This base carries a plate reader's drawer, optics and supply; 1,500 a year. In mm from the case's left front corner (x/y, + for "and"), M4 screws join it to case posts at 90+385/42, 50/250, 240/338, 532/214+318, a rear panel at 310+410+510/343 and an earth lug at 440/325; M3 screws pass up through it at 39+409/42+212, 174+288/261+313, 144/293+321, 258/35+218, 418.4+513.6/253.8+298.2, and units screw into it at 400+540/245+335, 318.5/247.5, 367.5/296.5, 65/282+332, 125+240+355/73+181, 178+338/75+155, 258/45.5+164, 105/80+150; NEMA 17 motors hang at 64/203, 198/287, 343/272, an M5 idler at 394/203 slides 4 mm, and leads pass at 380/318 (24 mm), 258/61 and 383/115 (5.5 mm). The case's shelf fills x over 424, y under 194; heat and a 30 ml spill must stay in the chamber, y under 230, fed and drained by a duct below, and off the optics, y over 243, whose walls stand 106 mm apart from 20 to 45 °C.

Optics and drawer need one flat, stable base, and nearly all its features are holes. It is therefore a flat laser-cut plate of 5052-H32 aluminium, with its screw holes drilled and tapped afterwards, and black anodised. Anodising insulates, so a 12 mm spot round the earth lug's hole at 440/325 is masked on the top face and stays bare metal. Between the optical walls it grows 106 x 25 x 24 x 10⁻⁶ = 0.06 mm.

At 6.35 mm thick it takes threads directly: 6.35 / 0.7 gives nine turns of M4. Nothing needs a nut except the sliding idler, which has a 9.5 x 5.5 mm slot.

Four slots, each 90 x 6.5 mm, lie in the strip between chamber and optics. They let liquid fall through and cut most of the path for heat. Alone, they would let liquid cross the 14 mm bridges between them, and the 16 mm strip at the plate's left edge, and run round the last slot's right end, at x 446, to the supply and the optics. After anodising, a bead of neutral-curing silicone 4 mm high is therefore laid across each bridge, from slot to slot, across the strip, from slot to edge, and from the last slot's right end straight forward to the plate's edge at y 204. Water lies at most about 3 mm deep on flat anodised metal, so the beads turn a spill into the slots or over that edge, and keep it off the optics.

Inside the chamber, a 14 mm hole and a 60 x 50 mm opening admit warm air, two 7 mm holes drain into the duct, and a 16 x 80 mm slot is the exhaust. The right front corner is cut away at x 413 for the shelf, but for a sill 150 mm wide.

The model, in build123d:

```python
"""Deck."""

from build123d import *

BODY = (0, 424, 0, 329, 180)
LANE = 115
DOOR_W = 148
DECK_POSTS = [(90, 42), (385, 42), (50, 250), (240, 338), (532, 214), (532, 318)]
DECK_T = 6.35
PLATE_T = 8
M3_CLEAR = 3.4
NEMA17 = 31
PILOT = 22
DECK = 66
CHAMBER_Y = (-85, 108)
END_X = 35
DOORWAY_X = 405
WALL_SCREWS = (-73, 97)
PULLEY_X = 64
IDLER_X = 394
BELT_Y = 88
AIR_BOX_X = (178, 338)
AIR_BOX_SCREWS = (-40, 40)
DUCT_AT = (240, 12)
DUCT_SCREWS = [(x, y) for x in (-115, 0, 115) for y in (-54, 54)]
THROTTLE_AT, DRAINS, PROBES = (218, 0), [(230, 52), (286, 52)], [(332, 0), (383, 0)]  # probes: over the plate, and in the air that heats it
EXHAUST_X, SHIELD_X, SHIELD_SCREWS, GUTTER_AT = 72, 105, (-35, 35), (245, 120)
SLEEVE_D = 5.5
READ_X = 258
LEG_W = 10
BAR_FEET = (CHAMBER_Y[0] + LEG_W / 2, CHAMBER_Y[1] - LEG_W / 2)
DETECTOR_FEET = (-69.5, 49)
LEAD_HOLE = (READ_X, -54)
OPTICS_AT = (178, 287)
SLIT_Y = 20
FOCAL = 100
GRATING_X = 20
MONO_SCREWS = (-26, 26)
MIRROR = (8, 60, 25)
LENS_X = -32
LAMP_X = -113
LAMP_SCREWS = [(0, -25), (0, 25)]
SOURCE_SCREWS = (-14, 14)
SOURCE_X, MIRROR_X = LENS_X - 6, FOCAL + MIRROR[0] - 2
ROTOR_AT = (343, 272)
HOUSING_SCREWS = [(-24.5, -24.5), (24.5, 24.5)]
PANEL_SCREWS = [(x, 343) for x in (310, 410, 510)]
SUPPLY_AT = (466, 276)
DECK_EARTH = (440, 325)  # the top face is masked round it, 12 across, and stays bare metal
GROMMET_AT = (380, 318)
GROMMET_D = 24
SUPPLY_SCREWS = [(x * 95.25 / 2, y * 44.45 / 2) for x in (-1, 1) for y in (-1, 1)]  # the 4 x 2 inch pattern
BOARD_AT = (470, 290)
BOARD_POST = 50
BOARD_SCREWS = [(x, y) for x in (-70, 70) for y in (-45, 45)]
CHAMBER = Pos(0, LANE, DECK)
READ = CHAMBER * Pos(READ_X, 0)
UNDER = CHAMBER * Pos(*DUCT_AT, -DECK_T) * Rot(180, 0, 0)  # under the deck, z down
OPTICS = Pos(*OPTICS_AT, DECK)
DISTRIBUTOR = Pos(*ROTOR_AT, DECK)
DRIVE, HOLDER, ROTOR = CHAMBER * Pos(PULLEY_X, BELT_Y), OPTICS * Pos(GRATING_X, 0), DISTRIBUTOR * Rot(0, 0, 22.5)
MAIN_BOARD = Pos(*BOARD_AT, DECK + BOARD_POST)
SUB = Mode.SUBTRACT


def square(pitch):
    return [(x, y) for x in (-pitch / 2, pitch / 2) for y in (-pitch / 2, pitch / 2)]


def spot(frame, x=0, y=0, z=0):
    return tuple((frame * Pos(x, y, z)).position)


FOOT_SCREWS = [*[spot(CHAMBER, x + PLATE_T / 2, y)[:2] for x in (END_X, DOORWAY_X) for y in WALL_SCREWS],
               *[spot(OPTICS, x + PLATE_T / 2, y)[:2] for x in (-PLATE_T, MIRROR_X) for y in MONO_SCREWS],
               *[spot(OPTICS, SOURCE_X + PLATE_T / 2, SLIT_Y + y)[:2] for y in SOURCE_SCREWS],
               *[spot(READ, 0, y)[:2] for y in BAR_FEET]]
MOTOR_SCREWS = [spot(Pos(m.position), *p)[:2] for m in (DRIVE, HOLDER, ROTOR) for p in square(NEMA17)]


def rounds(places, d, mode=SUB):
    with Locations(*places):
        Circle(d / 2, mode=mode)


right, rear = DOORWAY_X + PLATE_T, 350
sill = [(x, LANE + side * (DOOR_W / 2 + 1)) for x, side in ((right, -1), (BODY[1] - 0.6, -1), (BODY[1] - 0.6, 1), (right, 1))]
with BuildPart() as deck:
    with BuildSketch() as plan:
        Polygon((28, 24), (right, 24), *sill, (right, 204), (544, 204), (544, rear), (28, rear), align=None)
        fillet(plan.vertices(), 3)
        rounds([tuple(m.position)[:2] for m in (DRIVE, HOLDER, ROTOR)], PILOT + 0.5)
        rounds([GROMMET_AT], GROMMET_D)
        rounds(FOOT_SCREWS + MOTOR_SCREWS, M3_CLEAR)
        with Locations(SUPPLY_AT):
            rounds(SUPPLY_SCREWS, M3_CLEAR)
        rounds([*DECK_POSTS, *PANEL_SCREWS, DECK_EARTH], 4)  # tapped
        for frame, places in ((MAIN_BOARD, BOARD_SCREWS), (DISTRIBUTOR, HOUSING_SCREWS), (OPTICS * Pos(LAMP_X, SLIT_Y), LAMP_SCREWS), (UNDER, DUCT_SCREWS)):
            rounds([spot(frame, *p)[:2] for p in places], 3)  # tapped
        with Locations((0, LANE)):
            rounds([LEAD_HOLE, PROBES[1]], SLEEVE_D)
            rounds(DRAINS, 7)  # into the duct, which is dark
            rounds([THROTTLE_AT], 14)  # the air box over the blower gets a third of the air
            with Locations((AIR_BOX_X[1], 0)):
                RectangleRounded(60, 50, 6, mode=SUB)
            with Locations((IDLER_X, BELT_Y)):  # the idler slides to tension the belt
                SlotOverall(9.5, 5.5, mode=SUB)
            with Locations((EXHAUST_X, 0)):
                RectangleRounded(16, 80, 4, mode=SUB)
            with Locations(GUTTER_AT), GridLocations(104, 0, 4, 1):  # hold back spills and most of the chamber's heat from the optics and the supply; beads of silicone, 4 high, close the bridges and the ways round both ends
                SlotOverall(90, 6.5, mode=SUB)
            rounds([*[(x, y) for x in AIR_BOX_X for y in AIR_BOX_SCREWS], *[(READ_X, y) for y in DETECTOR_FEET],
                    *[(SHIELD_X, y) for y in SHIELD_SCREWS]], 3)  # tapped
    extrude(amount=-DECK_T)

result = deck.part
```
